- Joins a screw actuator, or the stay it drives, to a pair of steel ears, and must come out for service with simple tools.
- Ears: each 6.35 mm thick, 26.5 mm apart inside, 39.2 mm over their outer faces, with 12 mm reamed holes.
- Eye between them: about 25 mm wide, 12 mm hole.
- Load: 5,000 N across the pin at the worst joint, in either direction. The eye swings by up to 5°.
- Play in this joint shows in the machine's work, so the fit must be close.
- Site dust and damp.
- 800 a year, all alike.

Bending decides the material. If the eye bears at its middle, the moment is 5,000 × 32.85 / 4 = 41 N m between the ears' centres. On 12 mm that is 244 MPa, beyond the yield of S235. The pin is therefore turned from 42CrMo4 and zinc plated. Shear is only 22 MPa.

The shank is 11.97 mm, which leaves 0.03 mm in the reamed holes: it still slides in by hand, with little play. An 18 mm head, 3 mm thick, stops it on one side.

On the other side a 9 mm groove, 1.2 mm wide, takes a standard retaining clip that is pushed on from the side. The groove starts 0.6 mm beyond the ears, so the clip goes on freely. The pin ends 4.5 mm past the ears, with a chamfer to start it.

CAD program (build123d, mm):

```python
"""Clevis pin."""

import math
from functools import cache
from build123d import *

PLATE_6 = 6.35
LEAD_IN = 0.5
PIN_PLAY = 0.03
EAR_GAP = 26.5
PIN_D = 12
EAR_SPAN = EAR_GAP + 2 * PLATE_6
PIN_GROOVE, PIN_TIP, PIN_HEAD, CLIP_GROOVE = 0.6, 4.5, (18, 3), (9, 1.2)
CUT = Mode.SUBTRACT


def oblong(us, vs, r=0):
    return [(us[0], vs[0], r), (us[1], vs[0], r), (us[1], vs[1], r), (us[0], vs[1], r)]


def outline(corners):
    """A sketch through corners (u, v) or (u, v, radius)."""
    points, turns = [Vector(c[0], c[1]) for c in corners], []
    for k, (corner, p) in enumerate(zip(corners, points)):
        r = corner[2] if len(corner) > 2 else 0
        a, b = (points[k - 1] - p).normalized(), (points[(k + 1) % len(points)] - p).normalized()
        half = math.radians(a.get_angle(b)) / 2
        turns.append((p + a * (r / math.tan(half)), p + (a + b).normalized() * (r / math.sin(half) - r), p + b * (r / math.tan(half))) if r else (p,))
    with BuildSketch() as sketch:
        with BuildLine():
            for before, turn in zip(turns[-1:] + turns, turns):
                if (turn[0] - before[-1]).length > 1e-6:
                    Line(before[-1], turn[0])
                if len(turn) == 3:
                    ThreePointArc(*turn)
        make_face()
    return sketch.sketch


def turned(corners, mode=Mode.ADD):
    """Revolves an outline of (r, z) about z."""
    revolve(Plane.XZ * outline(corners), Axis.Z, mode=mode)


@cache
def make_headed_pin(grip):
    r, (head, high), length, groove = (PIN_D - PIN_PLAY) / 2, PIN_HEAD, grip + PIN_TIP, grip + PIN_GROOVE
    with BuildPart() as p:
        turned([(0, -high), (head / 2, -high), (head / 2, 0), (r, 0), (r, length - LEAD_IN), (r - LEAD_IN, length), (0, length)])
        turned(oblong((CLIP_GROOVE[0] / 2, r), (groove, groove + CLIP_GROOVE[1])), CUT)  # DIN 6799 size 9 groove
    return p.part


result = make_headed_pin(EAR_SPAN)
```
